- Position: between a slotted locknut and a thin ball bearing on a hollow spindle. It must pass the nut's clamping force to the bearing's inner ring alone.
- Spindle: Ø75. The M75 x 1.5 thread starts 13 from the bearing's face, and its run-out groove begins 3.65 from that face.
- Nut: Ø90, 10 thick. It should lie on the thread over nearly its whole length.
- Bearing: 75 x 95 x 10. Its inner ring reaches Ø81.4; the outer ring stands still while the spindle turns.
- Clamping force: 5 kN.
- Dry, greased housing. Quantity: 60 a year.

The nut is wider than the bearing's inner ring, so tightened directly it would rub on the outer ring. A plain distance ring keeps them apart.

Its outside is 80.5, inside the inner ring's 81.4, and its 75.1 bore slides over the spindle. It is 3 thick: that bridges most of the thread's run-out groove, and puts the 10 mm nut exactly between the start of the thread and the ring. A thicker ring would push the nut off the end of the thread.

The face area is π / 4 × (80.5² − 75.1²) = 660 mm², so 5 kN makes only 7.6 MPa. I turn it from stainless 303 bar. Both faces are plain, and the ring can go on either way round.

The part in CadQuery (millimetres):

```python
"""Locknut ring."""

import cadquery as cq

# keeps the locknut off the bearing's outer ring
part = cq.Workplane("XY").circle(80.5 / 2).circle(75.1 / 2).extrude(3)

result = part
```
